Each end of a small air cylinder needs a wall that guides the 5.98 mm chromed rod and seals it with a 6 x 9 x 2 lip seal, and 8,000 of these walls are needed a year. Taking the body's end face as datum, it sits in a 13 mm seat against a shoulder 7 mm deep (beyond it the bore is 12 mm at the rear end, 12.5 at the front), is held by a 1 mm retaining ring from 1.2 mm, whose lugs reach in to 9.4 mm diameter, and is sealed by an 11 x 1 O-ring that must stay between the end of the seat's lead-in, 3 mm deep, and an air port starting at 5.4 mm. A bumper with an 8.1 mm neck and an 8.9 mm bead snaps 1.6 mm into its inner face, a stop pad with a 6.3 mm hole lands on it 1.5 mm outside the datum, and blows reach 500 N either way in greased air at 10 bar.

Guide and wall can be one piece if the metal itself is a bearing, so I turn it from C360 brass and ream the guide to 6.03 mm. It is 4.3 mm long between its chamfers, and is reamed after nickel plating so that the chrome runs on bare brass.

An 8.4 mm boss reaches out to the stop pad and passes the ring's lugs with 0.5 mm to spare. Its shoulder leaves 0.1 mm of play under the ring. The O-ring groove ends 4.8 mm below the body's face, 0.6 short of the port; its 11.4 mm floor leaves 0.8 mm for the 1 mm cord.

Lip seal and bumper share one 9 mm gland, 3.15 mm wide, behind an 8.2 mm mouth. Both snap in with a straight push, and the chamfered mouth spares the seal.

The model, in build123d:

```python
"""Cover. Rod guide and end wall, the same at both ends. The stop pad lands on its boss.
z runs inward from the tip of the boss, which stands 1.5 mm outside the body's end face."""

from build123d import *

ROD_NOMINAL = 6
EDGE = 0.15
SEAT_D = 13
SEAT_L = 7
RING_GROOVE_AT = 1.2
RING_T = 1
GUIDE_D = ROD_NOMINAL + 0.03  # reamed
BOSS_D = 8.4
BOSS_PROUD = 1.5
BOSS_CHAMFER = 0.3
COVER_PLAY = 0.1  # between shoulder and ring; the air keeps the cover on the ring
COVER_FIT = 0.07  # in its seat, before the body is anodised
COVER_D = SEAT_D - COVER_FIT
BOSS_L = BOSS_PROUD + RING_GROOVE_AT + RING_T + COVER_PLAY
COVER_L = BOSS_PROUD + SEAT_L
CORD_GROOVE_W = 1.3
COVER_GROOVE_D = 11.4
COVER_GROOVE_AT = 5  # between the lead-in and the port
GLAND_D = 9  # half-open groove for the rod seal and the bumper's bead
GLAND_W = 3.15
GLAND_AT = 4.6
GLAND_MOUTH_D = 8.2  # both snap in through it with a straight push
GLAND_LEAD = 0.4
CHROME = 0.02
ROD_D = ROD_NOMINAL - 0.02 - 2 * CHROME


def turned(points):
    """The half section through points (radius, z)."""
    with BuildSketch(Plane.XZ) as section:
        with BuildLine():
            Polyline(*points, close=True)
        make_face()
    return section.sketch


def ring_section(inner_d, outer_d, start, width):
    """The half section of a plain ring or groove."""
    with BuildSketch(Plane.XZ) as section:
        with Locations((inner_d / 2, start)):
            Rectangle((outer_d - inner_d) / 2, width, align=Align.MIN)
    return section.sketch


def rims(part, *places):
    """The circular edges of a part at places (diameter, z)."""
    circles = part.edges().filter_by(GeomType.CIRCLE)
    return [edge for edge in circles for d, z in places if abs(2 * edge.radius - d) + abs(edge.arc_center.Z - z) < 0.001]


blank = turned([(0, 0), (BOSS_D / 2, 0), (BOSS_D / 2, BOSS_L), (COVER_D / 2, BOSS_L), (COVER_D / 2, COVER_L), (0, COVER_L)])
o_ring_groove = ring_section(COVER_GROOVE_D, SEAT_D, COVER_GROOVE_AT, CORD_GROOVE_W)
gland = ring_section(ROD_D, GLAND_D, GLAND_AT, GLAND_W)
with BuildPart() as cover:
    revolve(blank, Axis.Z)
    with Locations((0, 0, COVER_L)):
        CounterBoreHole(GUIDE_D / 2, GLAND_MOUTH_D / 2, COVER_L - GLAND_AT)
    revolve(o_ring_groove, Axis.Z, mode=Mode.SUBTRACT)
    revolve(gland, Axis.Z, mode=Mode.SUBTRACT)
    chamfer(rims(cover, (BOSS_D, 0)), BOSS_CHAMFER)
    chamfer(rims(cover, (GLAND_MOUTH_D, COVER_L)), GLAND_LEAD)
    chamfer(rims(cover, (GUIDE_D, 0), (GUIDE_D, GLAND_AT), (COVER_D, BOSS_L)), EDGE)
    chamfer(rims(cover, (COVER_D, COVER_L)), EDGE / 2)

result = cover.part
```
